- Face and crown of a 360 mm research humanoid. It hides and guards two cameras, and carries a microphone and a loudspeaker.
- Datum: the head's nodding axis; x sideways, y backward, z up.
- Camera lenses: 11 mm across, pupil 3 mm, at x ±12.3, z 22.8, fronts at y = -22.3.
- Camera carrier: x ±21.5, flat top at z = 36.5 with M2 nuts at x ±12, y -9. It is the only support.
- Microphone: 6 mm across, 2.7 deep. Loudspeaker: 14 mm across, 3 deep. Both sit below the cameras and need openings forward.
- The head nods ±30°; the chest's top lies 31.5 mm below the axis.
- The neck below turns with the head but doesn't nod: a servo horn 16 mm across at x 0, y 0, from z = -24.5 to -22, and on it a bracket's foot, 1.2 mm thick, that reaches forward to y = -8.5.
- Students handle it often. Five a year. It bears no load but its own weight, and the neck's small servo lifts it.

Low weight and a clean face matter more than strength, so this is 1 mm 5052-H32, laser-cut and folded in one piece: crown, face, two temples and a lower face. Two M2 screws through the crown hold it, and none shows in front.

The face stands at y = -24.5, which leaves 1.2 mm between its inside and the lenses. Eye openings are ellipses of 10.5 x 5.5 mm, taller than the 3 mm pupil. Crown and temples bend with a 4 mm outside radius, and free corners are rounded for the hands that hold it.

The lower face tilts back by 7° and narrows from 38 to 30 mm. With the head fully down its tip is 24 mm below the axis, still 7 mm above the chest. The neck is nearer: the tip's inner edge passes its horn by 1.5 mm, so the lower face must not be folded further back. A 3.5 mm hole, countersunk to 5, serves the microphone, and a 9 x 4 mm slot the loudspeaker. Both are glued behind the sheet, so they need no brackets.

CAD program (FreeCAD, mm):

```python
"""Head shell."""

import math

import FreeCAD as App
import Part
from FreeCAD import Vector

S = 1.0  # thickness of this shell's sheet
CORNER_R = 1  # on free corners that a hand meets
CLEAR = 2.4
HEAD_HALF, FACE_Y, CROWN_Z, HEAD_R, CROWN_BACK, TEMPLE_BACK = 25, -24.5, 37.5, 3, 6, -9
CREASE_Z, JAW_L, JAW_ANGLE, JAW_W = 13, 29, 7, (38, 30)
EYE_X, EYE_Z, EYE_W, EYE_H = 12.3, 22.8, 10.5, 5.5
NOSE, NOSE_D, NOSE_SINK, MOUTH, MOUTH_W, MOUTH_H = 6.3, 3.5, 5, 16.8, 9, 4  # down the jaw
CROWN_SCREWS = [(-12, -9), (12, -9)]
X = Vector(1, 0, 0)
Z = Vector(0, 0, 1)


def sin(angle):
    return math.sin(math.radians(angle))


def cos(angle):
    return math.cos(math.radians(angle))


def side(x):
    """Sketches in (y, z); extrudes toward +x."""
    return App.Placement(Vector(x, 0, 0), App.Rotation(Vector(1, 1, 1), 120))


def front(y):
    """Sketches in (x, z); extrudes toward -y."""
    return App.Placement(Vector(0, y, 0), App.Rotation(X, 90))


def level(z):
    """Sketches in (x, y); extrudes upward."""
    return App.Placement(Vector(0, 0, z), App.Rotation())


def outline(corners):
    """A polygon of corners (u, v), or (u, v, radius) where they are rounded."""
    points, edges, ends = [Vector(c[0], c[1], 0) for c in corners], [], []
    for k, (p, corner) in enumerate(zip(points, corners)):
        radius = corner[2] if len(corner) > 2 else 0
        a, b = (points[k - 1] - p).normalize(), (points[(k + 1) % len(points)] - p).normalize()
        half = a.getAngle(b) / 2
        back = radius / math.tan(half)
        middle = p + (a + b).normalize() * (radius / math.sin(half) - radius)
        ends.append((p + a * back, middle, p + b * back, radius))
    for k, (start, middle, end, radius) in enumerate(ends):
        if (start - ends[k - 1][2]).Length > 1e-6:
            edges.append(Part.makeLine(ends[k - 1][2], start))
        if radius:
            edges.append(Part.Arc(start, middle, end).toShape())
    return Part.Face(Part.Wire(edges))


def section(path, t, radii=None):
    """The section of bent sheet: path is one of its faces, and the metal lies to the left of it."""
    points = [Vector(u, v, 0) for u, v in path]
    ways = [(b - a).normalize() for a, b in zip(points, points[1:])]
    near, far = [], []
    for p, a, b, r in zip(points, [ways[0], *ways], [*ways, ways[-1]], [0, *(radii or [t] * (len(path) - 2)), 0]):
        q = p + Z.cross(a + b) * (t / (1 + a.dot(b)))
        outer = a.cross(b).z > 0
        near.append((p.x, p.y, r and r + t * outer))
        far.append((q.x, q.y, r and r + t * (not outer)))
    return outline(near + far[::-1])


def extrude(plane, face, amount):
    return face.extrude(Z * amount).transformed(plane.toMatrix())


def both(half):
    """An outline that is symmetric about u = 0, from its right half."""
    return half + [(-u, *rest) for u, *rest in half[::-1]]


def jaw(depth=0):
    """The lower face's plane: from the crease, v runs up it; it extrudes forward."""
    return App.Placement(Vector(0, FACE_Y, CREASE_Z), App.Rotation(X, 90 + JAW_ANGLE)) * level(-depth)


edge, brow, low = HEAD_HALF - HEAD_R - S, CROWN_Z - HEAD_R - S, CREASE_Z + 1

temples = section([(-HEAD_HALF, TEMPLE_BACK), (-HEAD_HALF, FACE_Y), (HEAD_HALF, FACE_Y), (HEAD_HALF, TEMPLE_BACK)], S, [HEAD_R] * 2)
temples = extrude(level(low), temples, brow - 0.5 - low)

crown = section([(CROWN_BACK, CROWN_Z), (FACE_Y, CROWN_Z), (FACE_Y, brow - 1)], S, [HEAD_R])
crown = extrude(side(0.5 - edge), crown, 2 * edge - 1)

crease = section([(FACE_Y, low + 1), (FACE_Y, CREASE_Z), (FACE_Y + sin(JAW_ANGLE), CREASE_Z - cos(JAW_ANGLE))], S)
crease = extrude(side(-JAW_W[0] / 2), crease, JAW_W[0])

chin = extrude(jaw(S), outline(both([(JAW_W[1] / 2, -JAW_L, 1), (JAW_W[0] / 2, -1)])), S)
mouth = outline(both([(MOUTH_W / 2, -MOUTH - MOUTH_H / 2, 0.8), (MOUTH_W / 2, -MOUTH + MOUTH_H / 2, 0.8)]))
chin = chin.cut(extrude(jaw(S), mouth, S))

shell = temples.multiFuse([crown, crease, chin]).removeSplitter()

nose = Part.makeCylinder(NOSE_D / 2, 2 * S, Vector(0, -NOSE, -2 * S))
sink = Part.makeCone(0, NOSE_SINK / 2, NOSE_SINK / 2, Vector(0, -NOSE, -NOSE_SINK / 2))
for tool in (nose, sink):
    shell = shell.cut(tool.transformed(jaw().toMatrix()))

for x in (-EYE_X, EYE_X):
    eye = Part.Ellipse(Vector(x, EYE_Z, 0), EYE_W / 2, EYE_H / 2).toShape()
    shell = shell.cut(extrude(front(FACE_Y + S), Part.Face(Part.Wire(eye)), S))

for x, y in CROWN_SCREWS:
    shell = shell.cut(Part.makeCylinder(CLEAR / 2, S, Vector(x, y, CROWN_Z - S)))

# the square corners at the back of the temples and of the crown
corners = [
    e
    for e in shell.Edges
    if abs(e.Length - S) < 0.01
    and abs(e.CenterOfMass.x) > edge - 1
    and min(abs(e.CenterOfMass.y - y) for y in (TEMPLE_BACK, CROWN_BACK)) < 0.01
]
result = shell.makeFillet(CORNER_R, corners)
Part.show(result)
```
